This pinion sits on the customer's 5 mm motor shaft, round or flatted and 20 to 24.5 mm long, and drives a reducer with up to 2.9 N m; it must need no measuring when fitted, and 10,000 are made a year. Ahead of the motor's face, three 27-tooth planets of module 0.5 and 20° run on an 11.25 mm radius from 16.45 to 24.45 mm, behind a washer with a 13 mm hole whose back is at 15.8 mm, and beyond them an 11 mm pocket ends at 27.6 mm, with a conical floor that falls away further in. A clamp ring 8 mm wide and 18 mm across, with a 7 H7 bore, must squeeze the pinion onto the shaft between that washer and the motor's 2 mm boss.

The planets' radius leaves a 9 mm pitch circle, so 18 teeth. Flank stress near 1,200 MPa at peak, on the shortest shaft, calls for carburised 16MnCr5, turned and hobbed, with the bore ground true to the teeth.

A floor in the bore, 4 mm from the nose, stops on the shaft's end. The gear's place then follows the shaft's length, so the teeth are 13 mm long. On a 20 mm shaft 6 mm of full-height tooth still meshes, and on a 24.5 mm one the clamp ring clears the washer by 0.3 mm. The nose tapers at 45° to 7 mm, below the tooth roots, and leads the teeth between the planets.

Behind the teeth is a sleeve of 6.98 mm, slit across so that it can close. It is necked to 6.7 mm over the first 3 mm, so the ring presses only where the sleeve can give.

CAD program (CadQuery, mm):

```python
"""Sun. Origin at the nose; the slit lies along X."""

from math import acos, cos, pi, radians, sin, tan
import cadquery as cq

EDGE = 0.3  # broken edges
MODULE = 0.5
PRESSURE_ANGLE = 20.0
SUN_TEETH = 18
DEDENDUM = 1.25 * MODULE
THINNING = 0.02  # off each tooth, half of a mesh's backlash
TOOTH_EDGE = 0.2
ROOT_ROUND = 0.2  # height of the rounded root
OVERRUN = 0.05  # of a tooth form past its blank
SUN_BORE = 5.0  # H7
SUN_STOP_Z = 4.0  # floor of the bore
SUN_RELIEF_D = 5.2  # run-out for the grinding wheel
SUN_RELIEF_W = 1.3
SUN_VENT_D = 3.0
SUN_NOSE_D = 7.0  # a 45 degree cone from below the roots points the teeth and leads them between the planets
SUN_W = 13.0
SUN_FILLET = 0.3
SUN_SLIT_W = 0.8
SUN_SLIT_L = 7.5
CLAMP_BORE = 7.0  # H7
CLAMP_W = 8.0
SLEEVE_D = CLAMP_BORE - 0.02
SLEEVE_NECK_D = 6.7  # keeps the ring off the sleeve's stiff root
SLEEVE_NECK_L = 3.0
SLEEVE_RAMP_L = 0.5
SUN_L = SUN_W + CLAMP_W


def polar(r, angle):
    return r * cos(angle), r * sin(angle)


def tip_d(teeth):
    return MODULE * (teeth + 2)


def tooth_form(teeth, thinning):
    """One pitch of an involute outline, as (radius, angle): a flank from foot to top, the crest and the root.
    The form runs a little past the blank."""
    pitch_r = MODULE * teeth / 2
    base_r = pitch_r * cos(radians(PRESSURE_ANGLE))
    width = pi * MODULE / 2 - thinning
    root, top = pitch_r - DEDENDUM, pitch_r + MODULE + OVERRUN
    foot, crest = root + ROOT_ROUND, top + OVERRUN

    def involute(r):
        pressure = acos(min(base_r / r, 1))
        return tan(pressure) - pressure

    radii = [foot + (top - foot) * i / 5 for i in range(6)]
    flank = [(r, width / (2 * pitch_r) + involute(pitch_r) - involute(r)) for r in radii]
    return flank, (crest, 0), (root, pi / teeth)


def gear_outline(sketch, teeth, thinning):
    """Adds the toothed outline to a sketch, with a tooth on +X."""
    flank, (crest, _), (root, half_pitch) = tooth_form(teeth, thinning)
    for k in range(teeth):
        mid = 2 * half_pitch * k
        rising = [polar(r, mid - a) for r, a in flank]
        falling = [polar(r, mid + a) for r, a in reversed(flank)]
        next_foot = polar(flank[0][0], mid + 2 * half_pitch - flank[0][1])
        sketch = (
            sketch.spline(rising)
            .threePointArc(polar(crest, mid), falling[0])
            .spline(falling)
            .threePointArc(polar(root, mid + half_pitch), next_foot)
        )
    return sketch.close()


def tooth_spaces(teeth, thinning):
    """What the hob takes from a blank."""
    blank = cq.Workplane("XY").circle(tip_d(teeth) / 2 + MODULE)
    return gear_outline(blank, teeth, thinning)


tip, relief_end, neck_end = tip_d(SUN_TEETH), SUN_STOP_Z + SUN_RELIEF_W, SUN_W + SLEEVE_NECK_L
spaces = tooth_spaces(SUN_TEETH, THINNING).extrude(SUN_W)
slit = (
    cq.Workplane("XY", origin=(0, 0, SUN_L - SUN_SLIT_L))
    .box(tip, SUN_SLIT_W, SUN_SLIT_L, centered=(True, True, False))
)

result = (
    cq.Workplane("XZ")
    .moveTo(SUN_VENT_D / 2, 0)
    .lineTo(SUN_NOSE_D / 2, 0)
    .lineTo(tip / 2, (tip - SUN_NOSE_D) / 2)
    .lineTo(tip / 2, SUN_W - TOOTH_EDGE)
    .lineTo(tip / 2 - TOOTH_EDGE, SUN_W)
    .lineTo(SLEEVE_NECK_D / 2 + SUN_FILLET, SUN_W)
    .tangentArcPoint((SLEEVE_NECK_D / 2, SUN_W + SUN_FILLET), relative=False)
    .lineTo(SLEEVE_NECK_D / 2, neck_end - SLEEVE_RAMP_L)
    .lineTo(SLEEVE_D / 2, neck_end)
    .lineTo(SLEEVE_D / 2, SUN_L - TOOTH_EDGE)
    .lineTo(SLEEVE_D / 2 - TOOTH_EDGE, SUN_L)
    .lineTo(SUN_BORE / 2 + EDGE, SUN_L)
    .lineTo(SUN_BORE / 2, SUN_L - EDGE)
    .lineTo(SUN_BORE / 2, relief_end)
    .lineTo(SUN_RELIEF_D / 2, relief_end)
    .lineTo(SUN_RELIEF_D / 2, SUN_STOP_Z)
    .lineTo(SUN_VENT_D / 2, SUN_STOP_Z)
    .close()
    .revolve(360, (0, 0, 0), (0, 1, 0))
    .cut(slit)
    .cut(spaces)
)
```
